- Ends the swing of a rover's rocker at 20 degrees each way. It turns with the rocker's cross shaft, inside the body.
- Shaft: 25 mm, with a key 8 mm wide whose top lies 14.4 mm from the axis. On one shaft the key is 90 degrees clockwise from the arm, on the other 90 degrees anticlockwise.
- Along the shaft, from the back of a gear: the room ends at a bearing shim 25 mm away. The key's straight flank covers the first 20 mm.
- From 11 mm onward a fixed tube of 37 mm bore surrounds the shaft.
- Stops: two rubber-sleeved rods, 14 mm across, 62 mm from the axis and 33 degrees either side of the arm's middle position.
- Load: 54 N m, as a shock.
- Four a year.

54 N m has to get from a low key into an arm, so key length matters most. The hub fills the whole 25 mm between gear and shim and bears on 20 mm of flank, at about 80 MPa. I choose 7075 because this load comes as a blow.

The fixed tube shapes the rest. The arm is 10 mm thick and stays 1 mm clear of the tube's end; beyond it the hub shrinks to 35 mm and turns inside the tube.

The arm is 14 mm wide, which with the 14 mm sleeves gives contact at 20 degrees. It meets them about 60 mm out, with some 900 N. Where the 15 mm root fillets end, bending is about 87 MPa.

Two opposite keyways, each with an M5 thread for a set screw on the key, let one piece serve both shafts. It is milled from a block with the hub up.

CAD program (build123d, mm):

```python
"""Stop arm. Its hub bears on 20 mm of the key's flank, with 80 MPa at 54 N m on the stop. One keyway serves on the right, the other on the left."""

from collections import namedtuple
from functools import cache
from build123d import *

PITCH = {3: 0.5, 4: 0.7, 5: 0.8}
LEAD = 0.4
RUN_OUT_D = 11.5
RUN_OUT_W = 3
COLLAR_D = 42
SHAFT_D = 25
KEY = 8
KEY_TO = SHAFT_D / 2 + 2
ARM_T = 10
ARM_W = 14
ARM_L = 70
ARM_HUB_D = 35
ARM_HUB_L = 25
ON_BASE = (Align.CENTER, Align.CENTER, Align.MIN)


def over(points, z=0):
    return [Pos(x, y, z) for x, y in points]


def radial(r, angle, z):
    """A place on a cylinder about z, looking outward."""
    return Rot(0, 0, angle) * Pos(r, 0, z) * Rot(0, 90, 0)


def turned(*points):
    """Half section of a round piece, from (diameter, z) or (diameter, z, chamfer)."""
    spots, outline = [Vector(p[0] / 2, 0, p[1]) for p in points], []
    for k, (spot, p) in enumerate(zip(spots, points)):
        beside = (spots[k - 1], spots[(k + 1) % len(spots)])
        outline += [spot + (other - spot).normalized() * p[2] for other in beside] if len(p) > 2 else [spot]
    return Face(Wire.make_polygon(outline))


Drilling = namedtuple("Drilling", "d depth thread blind fit flat sink counter run_out", defaults=(0, False, False, False, 0, None, 0))


def tapped(m, depth, blind=True):
    return Drilling(m, depth, thread=m, blind=blind)


def seat(d, depth, blind=True):
    """A bored seat with a flat floor."""
    return Drilling(d, depth, blind=blind, fit=True, flat=True, sink=d + 2 * LEAD)


def pilot_drill(hole):
    """Diameter and depth of the drill that goes before the tap or reamer."""
    if hole.thread:
        return hole.d - PITCH[hole.thread], hole.depth + 3 * PITCH[hole.thread]
    return (round(hole.d - 0.2, 1), hole.depth + 1) if hole.fit else (hole.d, hole.depth)


@cache
def cutter(hole):
    mouth = [(hole.d, 0.3)]
    if hole.sink:
        mouth = [(hole.sink, 0.3), (hole.sink, 0), (hole.d, (hole.d - hole.sink) / 2)]
    if not hole.depth:
        return Solid.revolve(turned((0, 0.3), *mouth, (0, -LEAD)), 360, Axis.Z)
    if hole.counter:
        mouth = [(hole.counter[0], 0.3), (hole.counter[0], -hole.counter[1]), (hole.d, -hole.counter[1])]
    if hole.run_out:
        near, far = -hole.run_out, -hole.run_out - RUN_OUT_W
        mouth += [(hole.d, near), (RUN_OUT_D, near), (RUN_OUT_D, far), (hole.d, far)]
    end = [(0, -hole.depth)]
    if hole.blind and not hole.flat:
        d, depth = pilot_drill(hole)
        end = [(d, -hole.depth), (d, -depth)] * (d < hole.d) + [(0, -depth - 0.3 * d)]
    return Solid.revolve(turned((0, 0.3), *mouth, (hole.d, -hole.depth), *end), 360, Axis.Z)


def drill(hole, places):
    """Holes in the piece that is being built; each place looks out of its face."""
    with Locations(*places):
        add(cutter(hole), mode=Mode.SUBTRACT)


def keyway(width, reach, z0, z1):
    """A broached or slotted keyway (DIN 6885) of a bore on the z axis, out to y = reach."""
    with Locations((0, reach / 2, z0)):
        Box(width, abs(reach), z1 - z0, align=ON_BASE, mode=Mode.SUBTRACT)


with BuildPart() as arm:
    with BuildSketch() as side:
        Circle(COLLAR_D / 2)
        with Locations((-ARM_L / 2, 0)):
            RectangleRounded(ARM_L, ARM_W, 3)
        fillet([v for v in side.vertices() if -COLLAR_D / 2 < v.X < -COLLAR_D / 4], 15)
    extrude(amount=ARM_T)
    Cylinder(ARM_HUB_D / 2, ARM_HUB_L, align=ON_BASE)
    drill(seat(SHAFT_D, ARM_HUB_L, False), over([(0, 0)], ARM_HUB_L))
    for s in (-1, 1):
        keyway(KEY, s * KEY_TO, 0, ARM_HUB_L)
        drill(tapped(5, COLLAR_D / 2 - KEY_TO + 0.3, False), [radial(COLLAR_D / 2, s * 90, ARM_T / 2)])

result = arm.part
```
